- Pulls a spring-raised tow pin down when a crank roller presses on it, and stops the pin from turning.
- Origin: the pin's axis at the plate's top face; x right, y forward. Stroke 50 mm.
- Pin: an M16 thread passes through, with a washer above and a nut 24 mm across flats below.
- Roller: 19 mm diameter, running on the top face from y = 20 to 26. Its contact point moves between x = 0 and 27.
- The crank arm turns just in front, from y = 27.
- Guide: a vertical slot 12.6 mm wide, centred at x = −57, in a wall from y = 41 to 47.
- Two fixed proximity sensors, 8 mm in diameter, look rearward from y = 27 at x = −41 and must see the plate at each end of the stroke.
- Spring force about 50 N; if the pin jams, the crank can press with 220 N at mid-stroke and harder near the ends.

Pin, roller, slot and sensors all lie in different places, and a flat plate connects them without a bend. It is laser-cut from 4 mm S235, tumbled and zinc plated.

The front edge is straight at y = 26, which clears the crank arm by 1 mm and gives the sensors a target 1 mm away. That edge runs right to x = 36, so the roller keeps 9 mm of plate beyond its furthest contact point. On the left a tab 12 mm wide runs through the slot with 0.3 mm of play a side and ends at y = 50, 3 mm past the wall. It keeps the plate from turning about the pin when the roller drags sideways on it. The roller's off-centre press only tips the plate, and the clamped joint on the pin takes that.

Behind the pin the outline narrows to 32 mm, enough to seat the washer and nut. The bore is 16.2 mm, so the clamped plate sits close on the thread.

The part in build123d (millimetres):

```python
"""Lift plate. The cam's roller presses on its top, z = 0; its tab runs in the frame's slot."""

from build123d import *

BRACKET = 4
PIN_THREAD = 16
CAM_Y = 27
ROLLER_SHIM = (6.1, 10, 1)
LIFT_X, LIFT_Y, TAB_W, TAB_END = (-63, 36), (-16, CAM_Y - ROLLER_SHIM[2]), 12, 50
ORIGIN = [(0, 0)]


def level(z):
    return Plane.XY.offset(z)


def drill(plane, spots, d, depth=None):
    """Round holes into a plane, or right through."""
    with BuildSketch(plane) as holes:
        with Locations(*spots):
            Circle(d / 2)
    extrude(holes.sketch, -(depth or 500), both=depth is None, mode=Mode.SUBTRACT)


def panel(plane, corners, height, r=0):
    """A flat of any outline, its corners rounded by r."""
    with BuildSketch(plane) as outline:
        with BuildLine():
            Polyline(*corners, close=True)
        make_face()
        if r:
            fillet(outline.vertices(), r)
    extrude(outline.sketch, height, dir=plane.z_dir)


(left, right), (rear, front) = LIFT_X, LIFT_Y
with BuildPart() as plate:
    panel(level(-BRACKET), [(-16, rear), (16, rear), (right, 14), (right, front), (left + TAB_W, front), (left + TAB_W, TAB_END), (left, TAB_END), (left, 12)], BRACKET, 2)
    drill(Plane.XY, ORIGIN, PIN_THREAD + 0.2)

result = plate.part
```
